The tilting body of a drone's camera hangs in a yoke whose cheeks stand at x ±34 mm and whose back is 37 mm behind the tilt axis, and it turns from 95 degrees down to 35 up. On the left, a motor's rotor, 32 mm across, ends at x 23 with three M2 threads on an 8 mm radius and a cable through its middle; below it, the left cheek has an arc slot 2.5 mm deep, 18 to 21.5 mm from the axis and from 42 degrees ahead of straight down to 102 behind it, for an end stop against the motor's 0.10 N m; on the right, a 5 mm pin enters 6.5 mm and is glued, with up to 0.8 mm of scatter along the axis. Inside goes a 32 mm square camera module that gives off 4 W through its back, 18.5 mm behind the axis, where it has M2 threads at x ±11; a window frame closes the front at y -18 with four 2.2 mm tapping screws at x ±12.5, z ±21.5. It flies in rain, and 200 are needed a year.

Motor seat, pin boss and stop all belong to one thin shell, and at 200 a year sintering in PA12 makes that in one piece. The shell is 66 by 59 mm with 1.5 mm walls, 1 mm clear of each cheek, and its back edges are rounded by 8 mm, which keeps them 4 mm from the yoke's back as it tilts.

The rotor sinks into a 32.4 mm well with a 2.5 mm floor. Its screws are driven from inside, so three 4.2 mm holes in the opposite wall let a key through and are plugged afterwards.

The pin's hole is 5.3 mm wide for glue and 7.5 deep. The extra 1 mm takes up the scatter, so the pin never bottoms.

A lug under the motor runs in the cheek's slot; at 0.10 N m it meets the stop with about 5 N. Nylon would hold the module's heat in, so the back has a 16.6 by 26.6 mm opening for a thermal pad to an outside heat sink.

The window frame, the heat sink and the rotor all bear on bare nylon, which alone would let rain in, and water could also follow the cable and the screws. So every joint is sealed with neutral silicone at assembly. The rotor's face gets a thin film before the shell goes on it. The 8 mm cable hole is then filled round the cable from inside, before the module is in the way, and no deeper than the 2.5 mm floor, so that the cable can still twist inside the motor. The front rim gets a thin bead all round, wiped flush outside because the cheeks pass 1 mm away; the sink's edge gets a 2 mm bead all round, and every screw a dab under its head. To reach the module later, the front bead has to be cut and laid anew.

The model, in FreeCAD:

```python
"""Camera housing; neutral silicone seals its front rim, heat sink, rotor seat, cable hole and screws at assembly."""

import math
import FreeCAD as App
import Part
from FreeCAD import Vector

CLEAR = {2: 2.4, 2.5: 2.9, 3: 3.4, 3.9: 4.3, 4: 4.5}    # clearance holes
PILOT = {2.2: 1.8, 2.9: 2.4}                    # pilot holes for tapping screws
TILT_STOP = (18.5, 21)
STOP_HALF = 7
STOP_DEPTH = 2
TILT_FACE = 39
YOKE_IN = 34
CAMERA_W = 66
CAMERA_H = 59
CAMERA_R = 21
CAMERA_Y = (-18, 20)
CAMERA_WALL = 1.5
BEZEL_SCREW = (12.5, 21.5)
MODULE_SCREW_X = 11
GAP_PAD = (16, 26)
KEY_HOLE = 4.2
IDLER_PIN_IN = 6.5
IDLER_PIN_ROOM = 1
GM_D = 32
GM_L = 16
GM_HUB_R = 8
GM_CABLE_D = 8
CENTRE = [(0, 0)]


def polar(r, count, start=0):
    angles = [math.radians(start + 360 * k / count) for k in range(count)]
    return [(r * math.cos(a), r * math.sin(a)) for a in angles]


def quad(x, y):
    return [(i * x, j * y) for i, j in ((1, -1), (1, 1), (-1, 1), (-1, -1))]


def pair(x, y=0):
    return [(i * x, i * y) for i in (-1, 1)]


def rounds(d, a0, a1, at=CENTRE, axis="x"):
    """Cylinders from a0 to a1 along x (placed in y, z) or y (placed in x, z)."""
    if axis == "x":
        return [Part.makeCylinder(d / 2, a1 - a0, Vector(a0, u, v), Vector(1, 0, 0)) for u, v in at]
    return [Part.makeCylinder(d / 2, a1 - a0, Vector(u, a0, v), Vector(0, 1, 0)) for u, v in at]


def block(w, h, a0, a1, at=(0, 0), r=0):
    """A block from a0 to a1 along y, centred on at in x, z; r rounds its four long edges."""
    box = Part.makeBox(w, a1 - a0, h, Vector(at[0] - w / 2, a0, at[1] - h / 2))
    if not r:
        return box
    middle = (a0 + a1) / 2
    return box.makeFillet(r, [e for e in box.Edges if abs(e.CenterOfMass.y - middle) < 1e-4])


def round_back(shape, y, r):
    """Fillet the outline of the back face at y."""
    return shape.makeFillet(r, [e for e in shape.Edges if all(abs(v.Y - y) < 1e-4 for v in e.Vertexes)])


def stop_lug(radii, x0, x1):
    """A joint's hard stop, on the rotor's side"""
    r0, r1 = radii
    outline = Part.makePolygon([
        Vector(x0, 0, -r0), Vector(x1, 0, -r0), Vector(x1, 0, -r1), Vector(x0, 0, -r1), Vector(x0, 0, -r0)])
    profile = Part.Face(outline)
    profile.rotate(Vector(0, 0, 0), Vector(1, 0, 0), -STOP_HALF)
    return profile.revolve(Vector(0, 0, 0), Vector(1, 0, 0), 2 * STOP_HALF)


GM_HUB_SCREWS = polar(GM_HUB_R, 3, 180)
ROTOR_WALL = 2.5


def rotor_seat(face, side):
    """Well, screw holes and cable hole for a motor's rotor"""
    return (rounds(GM_D + 0.4, face, side)
            + rounds(GM_CABLE_D, face - ROTOR_WALL, face)
            + rounds(CLEAR[2], face - ROTOR_WALL, face, GM_HUB_SCREWS))


(front, back), w, side = CAMERA_Y, CAMERA_WALL, CAMERA_W / 2
face, pin_floor = TILT_FACE - GM_L, IDLER_PIN_IN + IDLER_PIN_ROOM - side

housing = round_back(block(CAMERA_W, CAMERA_H, front, back, r=CAMERA_R), back, 8)
housing = housing.fuse(stop_lug(TILT_STOP, face, YOKE_IN + STOP_DEPTH)).removeSplitter()
room = block(CAMERA_W - 2 * w, CAMERA_H - 2 * w, front, back - w, r=CAMERA_R - w)
housing = housing.cut(round_back(room, back - w, 8 - w))

added = rounds(GM_D + 3.2, face - ROTOR_WALL, side - 0.1)
added += rounds(9, 1 - side, pin_floor + w)                     # boss for the idler pin
added += [block(5.5, 10, front, front + 9, at, r=1) for at in quad(BEZEL_SCREW[0], BEZEL_SCREW[1] + 2.2)]
for shape in added:
    housing = housing.fuse(shape)
housing = housing.removeSplitter()

holes = rotor_seat(face, side)
holes += rounds(5.3, -side, pin_floor)
holes += rounds(KEY_HOLE, -side, 0, GM_HUB_SCREWS)              # a key reaches the rotor's screws; plugged afterwards
holes += rounds(PILOT[2.2], front, front + 9, quad(*BEZEL_SCREW), "y")
holes += rounds(CLEAR[2], back - w, back, pair(MODULE_SCREW_X), "y")
holes.append(block(GAP_PAD[0] + 0.6, GAP_PAD[1] + 0.6, back - w, back))   # the module's heat passes to the sink on the back
for shape in holes:
    housing = housing.cut(shape)

result = housing.removeSplitter()
Part.show(result)
```
